At the elbow of a robot arm, a cable loom and a thinner hose bundle cross from the lower arm to the forearm. They need a fixed hold beside the joint.

Datum is the elbow axis, with x forward and z up, seen from outside. Two posts, 17 across flats with M8 threads, end flush in one plane at x 160, z 185 and 225.

The loom's clamp takes 48 mm conduit and belongs at x −82, z 135, its top leaning 19° to the rear; its two M6 screws are 74 apart. The other takes a 17 mm bundle, upright, at x −148, z 178, with M6 screws 43 apart. Both clamps lie on the outside. As the arm moves, each bundle may pull 100 N in any direction. 300 a year.

Both clamps lie far behind the posts, so this is a cantilever: 242 from posts to loom, 308 to the hose bundle. Everything sits in one plane, so a flat laser-cut plate does it, tapped and powder-coated, with no bend.

A pull square to the plate matters most. The arm is most stressed just before it widens towards the posts, about 38 deep at x 60. There the two pulls make 100 × (0.142 + 0.208) = 35 N m. At 8 thick the section modulus is 38 × 8² / 6 = 405 mm³, which gives 86 MPa, comfortable for S355.

The plate widens at the posts to take both 9 mm holes, and again below the loom clamp, whose leaning foot needs the depth. The inner corners are rounded at 20 to 40. The M6 threads are cut straight through the plate, so clamps can be changed from outside without nuts.

The model, in OpenSCAD:

```openscad
/*
Elbow bracket, seen from outside: X is forward and Y up (the brief's z) from the elbow axis, Z outward from the posts' ends.
*/

$fn = 180;

CLEAR_M8 = 9;
TAP_M6 = 6;
PLATE_X = 150;
GEARBOX_X = 170;
LOOM_D = 48;
BRANCH_D = 17;
CLAMP_WALL = 4;
ELBOW_POSTS = [185, 225];
ELBOW_T = 8;
PLATE_T = GEARBOX_X - PLATE_X;

ELBOW_CORNERS = [
    [174, 168, 6], [174, 240, 6], [120, 240, 20], [60, 205, 40], [-186, 198, 8],
    [-186, 160, 8], [-146, 150, 20], [-126, 100, 8], [-28, 136, 10], [10, 168, 30]
];

function xy(c) = [c[0], c[1]];
function unit(v) = v / norm(v);

// The arc of radius r that rounds corner p, between the directions a and b of its two sides.
function corner_arc(p, a, b, r) =
    let (
        half = acos(a * b) / 2,
        centre = p + unit(a + b) * r / sin(half),
        start = p + a * r / tan(half) - centre,
        first = atan2(start[1], start[0]),
        sweep = sign(a[1] * b[0] - a[0] * b[1]) * (180 - 2 * half),
        steps = max(2, ceil(abs(sweep) * $fn / 360))
    )
    [for (i = [0 : steps])
        let (angle = first + sweep * i / steps)
        centre + r * [cos(angle), sin(angle)]];

// A face through corners [x, y, radius].
module outline(corners) {
    n = len(corners);
    polygon([
        for (k = [0 : n - 1])
            let (
                p = xy(corners[k]),
                a = unit(xy(corners[(k + n - 1) % n]) - p),
                b = unit(xy(corners[(k + 1) % n]) - p)
            )
            each corner_arc(p, a, b, corners[k][2])
    ]);
}

// The screw holes of a saddle clamp: the bundle runs along the clamp's Y.
module clamp_holes(d, x, y, turn = 0) {
    translate([x, y])
        rotate(turn)
            for (side = [1, -1])
                translate([side * (d / 2 + CLAMP_WALL + 9), 0])
                    circle(d = TAP_M6);
}

module elbow_bracket_face() {
    difference() {
        outline(ELBOW_CORNERS);
        for (z = ELBOW_POSTS)
            translate([PLATE_X + PLATE_T / 2, z])
                circle(d = CLEAR_M8);
        clamp_holes(LOOM_D, -82, 135, 19);
        clamp_holes(BRANCH_D, -148, 178);
    }
}

linear_extrude(height = ELBOW_T)
    elbow_bracket_face();
```
